Two identical fingers hold a round steel blank in a lathe loader's gripper. Each one bolts to the outer face of a jaw post, and the same piece must serve left and right.

The top of the post, at its outer face, is the datum. The post is 12 mm thick and 13.5 mm wide, with M5 threads 7 and 27 mm below the top. When gripping, the blank's axis is 44.5 mm above the datum and 33 mm inward. It runs parallel to the post's 13.5 mm width. The blank is 42 mm in diameter.

The post then moves 9.8 mm outward to open, and the finger must clear the blank by at least 3 mm as the gripper withdraws downward. Stay within 80 mm above the post. Grip is 160 N, or up to 837 N if one finger touches first, in coolant and chips. Screw heads must not stand out. We need 600 a year.

A concave seat of 21 mm radius matches the blank. Its tips stop 15.5 mm from the blank's axis when gripping, so opening by 9.8 mm takes them to 25.3 mm: 4.3 mm clear.

The finger is milled from C45 as one flat profile, symmetrical front to back, so it fits either side. The seat is hardened against wear and the rest copper plated. Chamfers on the seat's edges leave a bearing land 6 mm wide in a 10 mm blade.

The tang is 35 mm long, 11.5 mm thick and as wide as the post. A shoulder rests 8 mm onto the post's top and sets the height. The grip tries to lever the tang off about its lower edge. The upper screw alone would then carry up to 837 × 79.5 / 28 = 2,380 N, which an M5 can hold. Both heads are sunk in recesses 5.5 mm deep.

The model, in OpenSCAD:

```openscad
// Finger.

$fn = 192;

CLEARANCE = 5.5;  // M5
POST_X = 31.5;
POST_D = 13.5;
JAW_H = 56.5;
POST_HOLES = [29.5, 49.5];
TANG_T = 11.5;
TANG_L = 35;
BLADE_T = 10;
BLADE_IN = -8;
FINGER_L = 59.5;
HEAD_H = 30;
TIP_X = -17.5;
BACK_X = -2.5;
BACK_Z = 34.5;
WORK_D = 42;
OVERTRAVEL = 1.5;  // the blank stops each post this far short of fully closed
SEAT_R = WORK_D / 2;
SEAT_X = -POST_X - OVERTRAVEL;
SEAT_EDGE = 2;
SEAT_Z = FINGER_L - HEAD_H / 2;
FLANK_Z = 26.5;  // the head thins toward its tip
FLANK_WAY = 145;
FLANK_SLOPE = 3;
BEVEL_WAY = 11;  // bevel on the top edge, widening toward the tip
BEVEL_START = 0.8;
FINGER_CBORE_D = 9.5;
FINGER_CBORE = 5.5;
eps = 0.01;

module finger_outline() {
    difference() {
        polygon([
            [0, 0], [0, -TANG_L], [TANG_T, -TANG_L], [TANG_T, BACK_Z],
            [BACK_X, FINGER_L], [TIP_X, FINGER_L],
            [TIP_X, FINGER_L - HEAD_H], [BLADE_IN, FINGER_L - HEAD_H], [BLADE_IN, 0]
        ]);
        translate([SEAT_X, SEAT_Z]) circle(SEAT_R);
    }
}

// Cuts on one face of the blade, with that face at z = 0
module face_cuts() {
    translate([BLADE_IN, FLANK_Z, 0])
        rotate([0, 0, FLANK_WAY])
            rotate([0, FLANK_SLOPE, 0])
                translate([-eps, -FINGER_L, 0])
                    cube([FINGER_L + eps, 2 * FINGER_L, POST_D]);
    translate([BACK_X, FINGER_L - BEVEL_START, 0])
        rotate([0, 0, BEVEL_WAY])
            rotate([-45, 0, 0])
                translate([-FINGER_L / 2, -BLADE_T, 0])
                    cube([FINGER_L, BLADE_T * 2, BLADE_T]);
    translate([SEAT_X, SEAT_Z, -SEAT_EDGE - eps])
        cylinder(r1 = SEAT_R - eps, r2 = SEAT_R + SEAT_EDGE + eps, h = SEAT_EDGE + 2 * eps);
}

// Counterbored from z = 0 down through the tang
module screw_hole() {
    translate([0, 0, -TANG_T - eps])
        cylinder(d = CLEARANCE, h = TANG_T + 2 * eps);
    translate([0, 0, -FINGER_CBORE])
        cylinder(d = FINGER_CBORE_D, h = FINGER_CBORE + eps);
}

module finger() {
    difference() {
        rotate([90, 0, 0])
            difference() {
                union() {
                    linear_extrude(BLADE_T, center = true) finger_outline();
                    linear_extrude(POST_D, center = true)
                        translate([0, -TANG_L]) square([TANG_T, TANG_L]);
                }
                for (side = [0, 1])
                    mirror([0, 0, side])
                        translate([0, 0, BLADE_T / 2]) face_cuts();
            }
        for (z = POST_HOLES)
            translate([TANG_T, 0, z - JAW_H])
                rotate([0, 90, 0]) screw_hole();
    }
}

finger();
```
